When the robot's shoulder overruns its software limits, a cam on the link arm must hit something solid. That is this block. It sits on the rim of the shoulder's gear case, which is 570 mm across and 50 mm wide. The case has its own M16 screws, parallel to the axis on a 525 mm circle, 11.25 and 33.75° either side of the block's middle; fixings must go between them. The cam passes in a plane 60 mm from the rim's middle, toward the link arm, and strikes at 305 mm radius. A rubber-like buffer, 44 mm across with an M10 stud, faces it at each end, seated 26.5° from the middle. Halfway between them, in the same plane, a gauge with an M12x1 thread points at the axis. The drive can push with 26.5 kN m. At full stretch the arm swings a load of 470 kg, 2.33 m from the shoulder, at up to 78° a second. There is room out to 343 mm radius in the cam's plane, narrowing to 335 mm at the rim's far side.

At 305 mm radius, 26.5 kN m is a push of 87 kN. An arm that arrives at full speed asks for more. The load alone then carries 2.4 kJ, and a buffer that gives 15 mm would have to stop it with 160 kN on average; the arm and the motor's rotor bring that to about 5 kJ. So at each end a crush damper takes the buffer's place, 40 mm across and 165 mm long, which yields at 105 kN over 100 mm. Its push acts 60 mm beside the rim, so it also tries to twist the block off.

The block is a ring segment of mild steel S235, milled to 285 mm inside and 325 mm outside radius. It spans ±26.5° on the rim. At 98 mm long it also reaches over the cam's plane, but there it is milled back to ±9.5°, and the dampers lie in the room that this leaves. They lean 14° inward, since straight ones would reach out to 358 mm radius, and their seats are milled to that slope.

Two hardened 20 mm dowels, 16.5° either side of the middle, bear the push. Each takes half the push, 52.5 kN, and 105 × 60 / 162 = 39 kN from the twist. Together that is 65 kN, or about 210 MPa in shear. Mild steel would yield at about 135 MPa, so soft dowels won't do. Three countersunk M16 screws of grade 10.9, at 0 and ±22.5°, hold the block down. All five miss the case's own screws.

The slanting push also lifts the block, with 105 × sin 23.5° = 42 kN. That acts 83 mm from the edge on which the block would tip, and the screws are 23 mm from it, so they must hold 42 × 83 / 23 = 152 kN. Even if two of them bear it all, that is 76 kN each, and such a screw yields at about 118 kN. With seats at ±26.5° the screws would have to hold 246 kN, which is too much for two.

The M12 holes for the dampers' 18 mm studs are 22 mm deep in the seats, and the M12x1 gauge thread goes right through.

Each damper takes 10.5 kJ over its full length, provided that the stop circuit cuts the drive.

The cam's designer is asked to cut the cam back 9° at each end; uncut, it would meet the dampers about 7° before the software limits. Its end faces must stand 17° off the radial, outer edge foremost, so that they meet the dampers squarely. The cam keeps all its screws and dowels. At 268 mm radius its dowels bear 105 × 305 / 268 / 2 = 60 kN each, or 190 MPa, so they must be hardened too.

At the low end the arm's counterbalance gets in the way: its piston meets the gland after about 40 mm of crush, or 4.2 kJ. With the weight of the sinking arm there are about 6 kJ to take, which needs 57 mm, so the counterbalance's designer is asked for at least 10 mm more stroke. Until it has that, the stop does not hold an arm that sinks at full speed.

The model, in CadQuery:

```python
"""Stop block of A2, the shoulder.

The z axis is the shoulder's, and x runs through the block's middle. z = 0 is halfway along the block:
the middle of the case's rim is at z = 26, and the crush dampers and the gauge are at z = -34, toward the link arm.
"""

import math
import cadquery as cq

CASE_D = 570
FLANGE = (65, 115)
HALF = 26.5  # degrees
SCREWS, DOWELS, GAUGE = (-22.5, 0, 22.5), (-16.5, 16.5), 0
STOP_W = 40
STOP_L = 98
DAMPER_Z = -34
DAMPER_SEAT, DAMPER_LEAN = 9.5, 14  # degrees: from the block's middle, and inward
DAMPER_ROOM = (52, 120, 110)  # what is milled away for a damper: along the shoulder's axis, across, and outward from the seat
DOWEL_D = 20
SCREW_D, SINK_D = 17.5, 2.24 * 16  # M16, countersunk
GAUGE_D = 12  # M12 x 1
DAMPER_M, DAMPER_PITCH, DAMPER_DEPTH = 12, 1.75, 22
OVER = 1  # the radial holes start this far outside the block


def polar(r, degrees, z=0):
    return cq.Vector(r * math.cos(math.radians(degrees)), r * math.sin(math.radians(degrees)), z)


def outward(a, z):
    """A workplane just outside the block's round face, looking outward."""
    return cq.Workplane(cq.Plane(polar(CASE_D / 2 + STOP_W + OVER, a, z), (0, 0, 1), polar(1, a)))


def damper_place(end):
    """The seat of a crush damper: z points along the damper, x along the shoulder's axis."""
    a = end * DAMPER_SEAT
    return cq.Plane(polar((CASE_D + STOP_W) / 2, a, DAMPER_Z), (0, 0, 1), polar(1, a + (90 + DAMPER_LEAN) * end))


# A piece of a ring
stop = (
    cq.Workplane("XZ")
    .moveTo((CASE_D + STOP_W) / 2, 0)
    .rect(STOP_W, STOP_L)
    .revolve(2 * HALF, (0, 0), (0, 1))
    .rotate((0, 0, 0), (0, 0, 1), -HALF)
)

# Room for the dampers, and their threads; under a blind thread the drill leaves its point
core = (DAMPER_M - DAMPER_PITCH) / 2
floor = DAMPER_DEPTH + 3 * DAMPER_PITCH
thread = (
    cq.Workplane("XZ")
    .polyline([
        (0, 1),
        (DAMPER_M / 2, 1),
        (DAMPER_M / 2, -DAMPER_DEPTH),
        (core, -DAMPER_DEPTH),
        (core, -floor),
        (0, -floor - 0.6 * core),
    ])
    .close()
    .revolve(360, (0, 0), (0, 1))
)
damper = cq.Workplane("XY").box(*DAMPER_ROOM, centered=(True, True, False)).union(thread)
for end in (-1, 1):
    stop = stop.cut(cq.Workplane(obj=damper.val().moved(damper_place(end).location)))

# Screws and dowels into the case's rim, and the gauge
wall = STOP_W + 1
rim_z = STOP_L / 2 + 2 - (FLANGE[1] - FLANGE[0]) / 2
for a in SCREWS:
    stop = stop.copyWorkplane(outward(a, rim_z)).cskHole(SCREW_D, SINK_D + 2 * OVER, 90, depth=wall + OVER)
for a in DOWELS:
    stop = stop.copyWorkplane(outward(a, rim_z)).hole(DOWEL_D, wall + OVER)
stop = stop.copyWorkplane(outward(GAUGE, DAMPER_Z)).hole(GAUGE_D, wall + OVER)

result = stop
```
